- Passes a finger's push to the wake switch inside a hand-held sensor module. A hand that grips the module must not work it.
- Datum: the circuit board's face, on the switch's axis; outward is positive.
- Switch: plunger 1.5 mm in diameter, top at 1.6 mm, stroke 0.2 mm, 1.5 N.
- Housing wall: from 3.2 to 4.4 mm, with a 3.9 mm hole. Outside it lies a dish, 0.5 mm deep and 6.6 mm across, whose rim is the housing's face at 4.9 mm.
- The piece goes in from inside and must not fall out.
- At rest it must not load the switch.
- Pushes of up to 10 N, indoors.
- Yearly need: 2,000.

A grip must not press it, so the key ends flush with the housing's face, 1.7 mm above its seat. Its 3.6 mm stem has 0.15 mm of room all round in the hole.

A flange, 5.2 mm across and 0.9 mm thick, bears on the wall's inner side and keeps the key in. Behind it a 1.6 mm rod ends at 1.9 mm, 0.3 mm short of the plunger, so the switch is free at rest.

The full stroke is 0.3 + 0.2 = 0.5 mm, the depth of the dish. When the switch bottoms, the fingertip lands on the housing, which takes the rest of a hard push.

It is injection moulded in ABS, parted on the flange's outer face. The gate is in the flange's rim, where the housing hides its mark.

The model, in CadQuery:

```python
"""Key. Axis z, +z outward; origin where the flange meets the housing wall, 3.2 mm out from the board's face"""

import cadquery as cq

SEAM_X = 7
LID_DEPTH = 2.5
FACE_R = 0.3
LID_X = SEAM_X + LID_DEPTH
SHELL = 1.2
BOARD_X = 3.8
BOARD_T = 0.8
BOARD_TOP = BOARD_X + BOARD_T
SWITCH_H = 1.6
SWITCH_TRAVEL = 0.2
KEY_D, KEY_FLANGE_D, KEY_FLANGE_T, KEY_ROD_D, KEY_GAP = 3.6, 5.2, 0.9, 1.6, 0.3  # the gap keeps the key off the switch at rest
KEY_TRAVEL = KEY_GAP + SWITCH_TRAVEL
DISH_DEPTH = KEY_TRAVEL
KEY_SEAT_X = LID_X - DISH_DEPTH - SHELL

key = (
    cq.Workplane("XY")
    .circle(KEY_D / 2)
    .extrude(LID_X - KEY_SEAT_X)
    .faces(">Z")
    .edges()
    .fillet(FACE_R)
)
flange = cq.Workplane("XY").circle(KEY_FLANGE_D / 2).extrude(-KEY_FLANGE_T)
rod = cq.Workplane("XY").circle(KEY_ROD_D / 2).extrude(BOARD_TOP + SWITCH_H + KEY_GAP - KEY_SEAT_X)

result = key.union(flange).union(rod)
```
